- Keeps a cable bundle off the fast parts inside a robot's hollow forearm joint.
- Datum: the front face of the joint's output cover, and its axis; depths run rearward.
- Cover: bore 27.1, four M3 threads on a 42 circle. In front lies a tube of 72 bore.
- Input shaft round the sleeve: bore 29, from 9 to 61 deep, up to 3,300 rpm. Behind it a pulley with a 30 bore, to 75.5 deep.
- A motor plate stands from 89 to 94 deep; the cables must be guarded past its edge.
- Bundle 13 across, drawn through at assembly one plug after the other (the largest 13 × 10), then twisting 180 degrees each way. No other load.
- Make 400 per year.

The sleeve is long and thin, and a shaft spins close round it. If they ever touch, or the cables rub inside, the material should slide without cutting. Acetal does both and turns cleanly from rod.

The outside is 27, which leaves 1 mm to the shaft and 1.5 to the pulley. The cover's bore is only 0.1 larger, so the outside is held to +0/−0.1. A 2 mm wall gives a 23 bore, so the 13 mm bundle has 5 all round to twist and its plugs have room to pass one by one. The tube is 99 long behind the flange and ends 5 past the motor plate. At that length it would push away from the tool, so it is turned against the tailstock.

A flange of 52 × 3 takes four M3 screws on the 42 circle. The mouths are rounded by 2 in front and 1.2 behind, where the cables bend over them.

The model, in build123d:

```python
"""J4 cable sleeve. z = 0 is the cover's front face and +z points forward, so depths run to -z.
The -72 in J4_SLEEVE is counted from the joint's mounting face, 27 behind the cover's front face."""

import math
from collections import namedtuple
from build123d import *

LEAD_IN = 0.5
CLEARANCE = {2: 2.4, 3: 3.4, 4: 4.5, 5: 5.5, 6: 6.6}
COUNTERBORE = {3: 6.2, 4: 8, 5: 10, 6: 11}
SLEEVE_CIRCLE = (4, 42, 3)
SLEEVE_FLANGE = (52, 3)
J4_RING = 21
J4_PILOT = 6
J4_SLEEVE = (27, 23, -72)


def polar(r, angle):
    return r * math.cos(math.radians(angle)), r * math.sin(math.radians(angle))


def ring(circle, half=False):
    """The places on a screw circle, the first on +x or half a pitch past it."""
    count, d = circle[:2]
    return [polar(d / 2, 360 * (k + half / 2) / count) for k in range(count)]


def facing(way, at=0, centre=(0, 0, 0)):
    """The plane that looks along way, at that coordinate."""
    origin, axis = list(centre), "XYZ".index(way[1])
    origin[axis] = at
    normal = [int(way[0] + "1") * (k == axis) for k in range(3)]
    return Plane(origin, (0, normal[0], 0) if axis == 0 else (1, 0, 0), normal)


def corners(points):
    """A closed path as (point, middle of the arc that leads to it or None). A third number rounds a corner, or chamfers it if negative."""
    path = []
    for before, here, after in zip(points[-1:] + points[:-1], points, points[1:] + points[:1]):
        p, size = Vector(here[:2]), here[2] if len(here) > 2 else 0
        a, b = ((Vector(q[:2]) - p).normalized() for q in (before, after))
        half = math.radians(a.get_angle(b)) / 2
        if size > 0:
            path += [(p + a * size / math.tan(half), None), (p + b * size / math.tan(half), p + (a + b).normalized() * (size / math.sin(half) - size))]
        else:
            path += [(p - a * size, None), (p - b * size, None)] if size else [(p, None)]
    return path


def outline(points):
    path = corners(list(points))
    edges = [Edge.make_three_point_arc(a, via, b) if via else Edge.make_line(a, b) for (a, _), (b, via) in zip(path[-1:] + path[:-1], path) if (a - b).length > 1e-6]
    face = Face(Wire(edges))
    return face if face.normal_at().Z > 0 else -face


def turn(profile, at=Plane.XY, mode=Mode.ADD):
    """Revolves a profile of (radius, height) about the plane's normal."""
    return revolve(at.location * Rot(90, 0, 0) * outline(profile), Axis(at.origin, at.z_dir), mode=mode)


Holes = namedtuple("Holes", "face spots d depth thread tap sink ream", defaults=(0, 0, None, False))


def cleared(face, spots, m, depth, sunk=0):
    return Holes(face, spots, CLEARANCE[m], depth, sink=(COUNTERBORE[m], sunk) if sunk else None)


def drill(*patterns):
    for holes in patterns:
        for d, depth in ((holes.d, holes.depth), (holes.thread, holes.tap), holes.sink or (0, 0)):
            if d:
                with Locations(*[holes.face.location * Location(p) for p in holes.spots]):
                    Cylinder(d / 2, depth, align=(Align.CENTER, Align.CENTER, Align.MAX), mode=Mode.SUBTRACT)


def sleeve_profile(outside, inside, length, cone=None):
    """Both its mouths are rounded for the cables. The cone is for sleeves that run in a seal; this one has none."""
    d, thick = SLEEVE_FLANGE
    tip = [(cone[0] / 2, -length), (outside / 2, cone[1] - length, 2)] if cone else [(outside / 2, -length, -LEAD_IN)]
    return [(inside / 2, -length, 1.2), *tip, (outside / 2, 0), (d / 2, 0), (d / 2, thick, -LEAD_IN), (inside / 2, thick, 2)]


J4_SLEEVE_PROFILE = sleeve_profile(*J4_SLEEVE[:2], J4_RING + J4_PILOT - J4_SLEEVE[2])
SLEEVE_HOLES = cleared(facing("+Z", SLEEVE_FLANGE[1]), ring(SLEEVE_CIRCLE), 3, SLEEVE_FLANGE[1])


def turned(profile, *patterns):
    with BuildPart() as piece:
        turn(profile)
        drill(*patterns)
    return piece.part


result = turned(J4_SLEEVE_PROFILE, SLEEVE_HOLES)
```
